This is the coloured strip that runs over a pocket drone's back from tail to nose. Its colour changes every season, and it also keeps the power button in. We need 100,000 a year.

Take z = 0 at the body's seam and x = 0 at its middle. The domed shell below peaks at z = 16.05 and meets the seam at x = ±66.3. At x = ±47 it has round cups, 3.9 mm across at the floor, which lies at z = 8.8. A 1.7 mm screw comes up through each floor and stands 5 mm proud of it. Raised panels on the shell leave a lane 24.2 mm wide for the strip.

The button is at x = -21.7: a cap 11.8 mm across, its top at z = 17.2, on a 13.4 mm flange whose upper face is at z = 15.1. It sits in a well 14.3 mm across at z = 15.5. Hold the flange in, but never press on it, or the switch stays on. No screws may show.

A strip that follows the dome needs little stiffness of its own, so it is a 1.1 mm ABS skin, 23.8 mm wide at the crown, drawn 0.05 mm clear of the shell. It is moulded in the season's colour, so nothing needs paint.

Two 3.6 mm bosses reach down to the cups' floors, with 1.35 mm pilots 5.7 mm deep. The screws form their own thread from below and stay hidden.

The button's cap comes through a 12.1 mm hole, 0.15 mm clear all round. Round the hole a collar, 14.0 mm across, dips into the well and ends at z = 15.45. That is 0.35 mm above the flange: the button can't get out, and the band can't hold the switch down. The skin's top lies about level with the cap.

The model, in CadQuery:

```python
"""Centre band. z = 0 lies 13.8 mm below the body's seam."""

import math
import cadquery as cq

DRAFT = 0.6
SKIN_DRAFT = 3.0
SEAM_Z = 13.8
DOME_Z = 29.85
HULL_X = 66.3
HULL_Y = 33.0
END_R = 105.0
CROWN_DROP = 4.4
CROWN_POWER = 2.6
BAND_Y, BAND_GAP, BAND_T = 11.9, 0.05, 1.1
BAND_SCREW_X, BAND_SEAT_Z = 47.0, 22.6
BUTTON_X = -21.7
BUTTON_D = 11.8
FLANGE_D = 13.4
FLANGE_Z = 28.9
BUTTON_PLAY = 0.35
PILOT_D = 1.35
PILOT_DEPTH = 5.7
BOSS_D = 3.6
SIDES = (1, -1)
ABOVE = 40.0  # a height clear of everything


def tan(angle):
    return math.tan(math.radians(angle))


def boss(d, root, tip, x):
    """A round boss or core pin, d across at its tip."""
    height = abs(tip - root)
    way = cq.Vector(0, 0, 1 if tip > root else -1)
    cone = cq.Solid.makeCone(d / 2 + height * tan(DRAFT), d / 2, height, cq.Vector(x, 0, root), way)
    return cq.Workplane(obj=cone)


def end_x(y):
    return HULL_X - END_R + math.sqrt(END_R**2 - y**2)


def bspline(poles, inner):
    """A clamped cubic B-spline over 0 to 1, from its poles and inner knots."""
    poles = [cq.Vector(*p) for p in poles]
    knots = [0.0] * 4 + inner + [1.0] * 4
    points = [poles[0]]
    for i in range(4, len(poles)):
        d = poles[i - 3 : i]
        for r in (1, 2):
            for j in range(2, r - 1, -1):
                low, high = knots[i - 3 + j], knots[i + 1 + j - r]
                a = (knots[i] - low) / (high - low)
                d[j] = d[j - 1] * (1 - a) + d[j] * a
        points.append(d[2])
    points.append(poles[-1])
    tangents = [
        (poles[1] - poles[0]) * (3 / inner[0]),
        (poles[-1] - poles[-2]) * (3 / (1 - inner[-1])),
    ]
    return cq.Edge.makeSpline(points, tangents=tangents, parameters=[0.0] + inner + [1.0], scale=False)


def dome(grow=0.0):
    """The top's smooth surface, moved outward by grow: a loft across the body through its long profiles."""
    sections, base = [], SEAM_Z - 1
    for y in range(-36, 37, 6):
        side = abs(y) / HULL_Y
        x = end_x(y) + grow * END_R / math.sqrt(END_R**2 - y**2) + tan(SKIN_DRAFT)
        top = DOME_Z - CROWN_DROP * side**CROWN_POWER + grow * (1 + 0.06 * side**3)
        knee = 2.9 - 1.9 * side**2
        half = [(x, base), (x - 0.25, base + 0.3 * (top - base)), (x - knee, top - 1.0 - 0.55 * knee), (x - 17, top - 0.6), (17, top)]
        poles = [(u, y, z) for u, z in half] + [(-u, y, z) for u, z in reversed(half)]
        profile = bspline(poles, [0.06, 0.17, 0.38, 0.62, 0.83, 0.94])
        closing = cq.Edge.makeLine(cq.Vector(*poles[-1]), cq.Vector(*poles[0]))
        sections.append(cq.Wire.assembleEdges([profile, closing]))
    return cq.Workplane(obj=cq.Solid.makeLoft(sections))


# The strip narrows upward and has its true width at DOME_Z
spread = 2 * (DOME_Z - SEAM_Z) * tan(DRAFT)
strip = (
    cq.Workplane("XY", origin=(0, 0, SEAM_Z))
    .rect(140 + spread, 2 * BAND_Y + spread)
    .extrude(ABOVE - SEAM_Z, taper=DRAFT)
)
band = dome(BAND_GAP + BAND_T).intersect(strip).cut(dome(BAND_GAP))

# A collar for the button's flange, and two screw bosses
collar_z = FLANGE_Z + BUTTON_PLAY
band = band.union(
    cq.Workplane("XY", origin=(BUTTON_X, 0, collar_z))
    .circle((FLANGE_D + 0.6) / 2)
    .extrude(DOME_Z + 0.5 - collar_z)
)
boss_limit = dome(BAND_T / 2)
for s in SIDES:
    band = band.union(boss(BOSS_D, DOME_Z, BAND_SEAT_Z, s * BAND_SCREW_X).intersect(boss_limit))
for s in SIDES:
    band = band.cut(boss(PILOT_D, BAND_SEAT_Z, BAND_SEAT_Z + PILOT_DEPTH, s * BAND_SCREW_X))
band = band.cut(
    cq.Workplane("XY", origin=(BUTTON_X, 0, FLANGE_Z))
    .circle((BUTTON_D + 0.3) / 2)
    .extrude(ABOVE - FLANGE_Z)
)

result = band
```
